The body of a five-port air valve, bolted to an actuator's side. A sliding spool in it sends air to one of two outlets. Datum: the body's middle; x along the spool, y toward the actuator, z up.

- Spool: 12 mm, O-ringed, axis at z = 4, stroke 6 mm. Supply opens at x = 0, outlets at ±11, exhausts at ±22. Its rings cross the edges of the outlets on every stroke.
- Actuator face (NAMUR): ports at x = ±12, z = 0, each sealed by a 16 x 2 O-ring; M5 screws at (−12, 16) and (12, −16).
- Pipes: three G1/4 threads from below.
- End covers at x = ±34: M3 screws at y, z = (9.5, 15) and (−9.5, −15).
- The cover at x = +34 needs unswitched supply air at y = 0, z = 16.7, through a 3 x 1 O-ring.
- Air to 8 bar, indoors, hosed down.
- 5,000 a year.

Apart from the recesses inside the spool bore, straight drillings from five sides make every passage and screw hole, so the body is milled from sawn 6061-T6 bar, 68 x 29 x 40 mm, and anodised. No casting tool is needed, and no porosity lies between the bores.

The spool bore has five chambers of 13.8 mm. Their sides slope at 14°, so a ring rides over each edge instead of being pulled from its groove. The outlets leave by 5.5 mm holes that open inside the O-ring seats.

The outer G1/4 ports stand at x = ±24, not over the exhausts at ±22. That leaves 2.7 mm of wall between the one at +24 and the lower mounting hole; at 22 it would be 0.7. The ports' 11.8 mm tapping holes end flat, 1.3 mm below the chambers, so they must be finished with an end mill. A drill's point would reach 3.5 mm further and, at ±24, cut into the spool bore just beyond the chamber, where an end ring seals.

A 3.3 mm riser goes up from the supply port through the spool's middle chamber. It meets a 2.8 mm hole drilled from the end, so the pilot has supply in every spool position. That hole passes 4.4 mm above the chambers.

The model, in CadQuery:

```python
"""Solenoid body."""

from math import radians, tan
import cadquery as cq

G18, G14 = 9.73, 13.16
THREADS = {3: (0.5, 2.5), 4: (0.7, 3.3), 5: (0.8, 4.2), 6: (1, 5), G18: (0.907, 8.8), G14: (1.337, 11.8), 20: (1.5, 18.5)}
RUN_OUT = 2.5
LEAD_IN = 0.6


def corners(x, y):
    return [(x, y), (-x, y), (-x, -y), (x, -y)]


NAMUR_X = 12
NAMUR_HOLES, NAMUR_PORTS = corners(NAMUR_X, 16), [(-NAMUR_X, 0), (NAMUR_X, 0)]  # NAMUR pad
BLOCK_L = 68
BLOCK_W = 29
BLOCK_H = 40
BLOCK_R = 1
MOUNT_HOLES, MOUNT_SINK, COVER_SCREWS, COVER_THREAD = NAMUR_HOLES[1::2], (10, 6), [(9.5, 15), (-9.5, -15)], 7
SPOOL_Z = 4
SPOOL_BORE = 12
CHAMBER_D, CHAMBER_PITCH, RAMP = 13.8, 11, 14  # five chambers with ramps of 14 degrees, too shallow for a ring to leave its groove
CHAMBERS_X = [k * CHAMBER_PITCH for k in range(-2, 3)]
PORTS_X, WAYS_X, OUTLETS_X, WAY_D, SUPPLY_DEPTH = (-24, 0, 24), CHAMBERS_X[::2], CHAMBERS_X[1::2], 5.5, 12.5  # G1/4 ports R, P and S
FACE_SEAL = (20, 1.6)
FEED_Z = 16.7
FEED_D = 2.8
RISER_D = 3.3
FEED_SEAL = (5, 0.8)
BLOCK_ENDS = [cq.Plane((s * BLOCK_L / 2, 0, 0), (0, s, 0), (s, 0, 0)) for s in (1, -1)]
BLOCK_FRONT = cq.Plane((0, -BLOCK_W / 2, 0), (1, 0, 0), (0, -1, 0))
BLOCK_BACK = cq.Plane((0, BLOCK_W / 2, 0), (-1, 0, 0), (0, 1, 0))
BLOCK_UNDER = cq.Plane((0, 0, -BLOCK_H / 2), (1, 0, 0), (0, 0, -1))
END_SCREWS = [COVER_SCREWS, [(-u, v) for u, v in COVER_SCREWS]]


def on(body, plane, points):
    """Places on a face."""
    return body.copyWorkplane(cq.Workplane(plane)).pushPoints(points)


def tapped(body, plane, points, d, depth):
    pitch, core = THREADS[d]
    body = on(body, plane, points).hole(d, depth)
    return on(body, plane, points).hole(core, depth + RUN_OUT * pitch)


# spool bore with its chambers and lead-in
spool_r = SPOOL_BORE / 2
ramp_run = (CHAMBER_D / 2 - spool_r) / tan(radians(RAMP))
profile = [(-BLOCK_L / 2, 0), (-BLOCK_L / 2, spool_r)]
for x in CHAMBERS_X:
    profile += [(x - ramp_run, spool_r), (x, CHAMBER_D / 2), (x + ramp_run, spool_r)]
profile += [
    (BLOCK_L / 2 - LEAD_IN / tan(radians(30)), spool_r),
    (BLOCK_L / 2, spool_r + LEAD_IN),
    (BLOCK_L / 2, 0),
]
spool = (
    cq.Workplane("XZ", origin=(0, 0, SPOOL_Z))
    .polyline(profile)
    .close()
    .revolve(360, (0, 0, 0), (1, 0, 0))
)

p = cq.Workplane("XY").box(BLOCK_L, BLOCK_W, BLOCK_H).edges("|X").fillet(BLOCK_R).cut(spool)

p = on(p, BLOCK_BACK, NAMUR_PORTS).hole(*FACE_SEAL)  # NAMUR valve face
p = on(p, BLOCK_BACK, [(x, SPOOL_Z) for x in OUTLETS_X]).hole(WAY_D, BLOCK_W / 2)
p = on(p, BLOCK_FRONT, MOUNT_HOLES).cboreHole(5.5, *MOUNT_SINK)

p = tapped(p, BLOCK_UNDER, [(x, 0) for x in PORTS_X], G14, SUPPLY_DEPTH)
p = on(p, BLOCK_UNDER, [(x, 0) for x in WAYS_X]).hole(WAY_D, BLOCK_H / 2 + SPOOL_Z)
# P runs on to the pilot's feed
p = on(p, BLOCK_UNDER, [(0, 0)]).hole(RISER_D, BLOCK_H / 2 + FEED_Z + 1.5)
p = on(p, BLOCK_ENDS[0], [(0, FEED_Z)]).cboreHole(FEED_D, *FEED_SEAL, depth=BLOCK_L / 2)

for end, screws in zip(BLOCK_ENDS, END_SCREWS):
    p = tapped(p, end, screws, 3, COVER_THREAD)

result = p
```
